- Locates and holds one leg of a removable mast on a machine's chassis.
- The leg is a 50 mm square tube with a 46 mm bore. Two people lower it over this part from above, together with a second leg, and can't see into it.
- Datum: the top of the 10 mm chassis plate on which the part stands. The leg's lower end stops 5 mm above it.
- Two M8 bolts cross leg and part from side to side, 65 and 135 mm above the datum. Tightening them must not crush leg or part.
- Load: a person leaning on the mast bends this part fore and aft with 102 N m at its foot.
- 1,200 pieces a year; the mast comes off for repairs.

A square tube inside the leg gives location and bending strength together. At 45 mm outside it leaves 0.5 mm on each side of the 46 mm bore. With a 2 mm wall its section modulus is about 4,500 mm³, so 102 N m gives 23 MPa at the foot.

The top is sawn at 20°, from 152 mm high on one side to 168 mm on the other. One edge enters the leg first, and a leg held a little toward that high side slides down the slant into place. Fore and aft the slant alone gives no such lead: its high edge would be as wide as the tube but for the 4 mm corners, and the leg could land on it. So both ends of the high edge are sawn off at 45°, 12 mm wide and 12 mm deep, which leaves 21 mm to find the 46 mm bore: the leg may come down 12 mm too far fore or aft and still slide into place. Even the low side stands 17 mm above the upper bolt's axis.

The cross holes are 12.1 mm, larger than an M8 bolt needs. They take 12 mm sleeves, welded in, which carry the bolts' squeeze across the tube. With a 1.5 mm wall a sleeve has 49 mm² of S235 and yields at 11.6 kN. An M8 bolt of class 8.8 at its usual 25 N m pulls about 16 kN and would crush it, so these bolts are tightened to 12 N m: about 7.5 kN, or 150 MPa in the sleeve. S235 tube suits the weld to the plate; one slanted cut, the two cuts at the ends of its high edge and two drillings finish the form.

The model, in CadQuery:

```python
"""Post stub."""

import math
import cadquery as cq

CASTOR_Z = 100
CASTOR_PLATE_T = 10
STUB, STUB_L, STUB_SLEEVE, POST_BOLTS = 45, 160, (12, 45.6), (175, 245)
LEAD_IN = 20  # the slant on the stub's top
EDGE_CUT = 12  # off each end of its high edge, wide and deep
LOW = (True, True, False)


def square_tube(size, wall, length):
    """Along z."""
    inside = size - 2 * wall
    bore = cq.Workplane("XY").box(inside, inside, length, centered=LOW).edges("|Z").fillet(wall)
    return cq.Workplane("XY").box(size, size, length, centered=LOW).edges("|Z").fillet(2 * wall).cut(bore)


bolts = (
    cq.Workplane("XZ")
    .pushPoints([(0, z - CASTOR_Z - CASTOR_PLATE_T) for z in POST_BOLTS])
    .circle((STUB_SLEEVE[0] + 0.1) / 2)
    .extrude(STUB, both=True)
)

slope = math.tan(math.radians(LEAD_IN))
slant = (
    cq.Workplane("YZ")
    .polyline([(-STUB, -STUB), (STUB, -STUB), (STUB, STUB_L + STUB * slope), (-STUB, STUB_L - STUB * slope)])
    .close()
    .extrude(STUB, both=True)
)

top = STUB_L + STUB / 2 * slope
peak = top + STUB / 2 - EDGE_CUT  # where the two 45 degree cuts would meet
# these cuts lead the leg in fore and aft
roof = (
    cq.Workplane("XZ")
    .polyline([(-STUB, -STUB), (STUB, -STUB), (STUB, peak - STUB), (0, peak), (-STUB, peak - STUB)])
    .close()
    .extrude(STUB, both=True)
)

result = square_tube(STUB, 2, STUB_L + STUB / 2).cut(bolts).intersect(slant).intersect(roof)
```
